On the upright input shaft of a mixer's gearbox, a bronze worm wheel has to be held 44 mm above a steel ring of 34 mm outside diameter. The shaft between them is 25 mm in diameter, and the wheel's hub is 34 mm across. The part turns with the shaft at 233 rpm in grease, and takes up to 420 N of thrust from the wheel. The nearest other gear keeps 24 mm away from the shaft's axis. One is needed in each of 1,500 machines a year.

Only thrust passes through this part, so a plain tube is enough: 44 mm long, 25.2 mm inside and 30 mm outside. The 0.2 mm of play lets it slide down the shaft by hand. Its outside stays within the 34 mm faces at both ends and 9 mm clear of the nearest gear.

The section is π/4 × (30² − 25.2²) = 208 mm², so 420 N makes 2 MPa. The 2.4 mm wall is there for easy turning, not for strength.

I turn it from C45 bar and chamfer all edges by 0.3 mm, so that no burr holds it off its faces. Making the wheel's hub 44 mm longer would do the same job, but in bronze.

CAD program (FreeCAD, mm):

```python
"""Spacer."""

import FreeCAD as App
import Part
from FreeCAD import Vector

SPACER_L = 44
inside, outside = 25.2, 30
edge = 0.3

tube = Part.makeCylinder(outside / 2, SPACER_L).cut(
    Part.makeCylinder(inside / 2, SPACER_L)
)
rims = [e for e in tube.Edges if isinstance(e.Curve, Part.Circle)]
result = tube.makeChamfer(edge, rims)

Part.show(result)
```
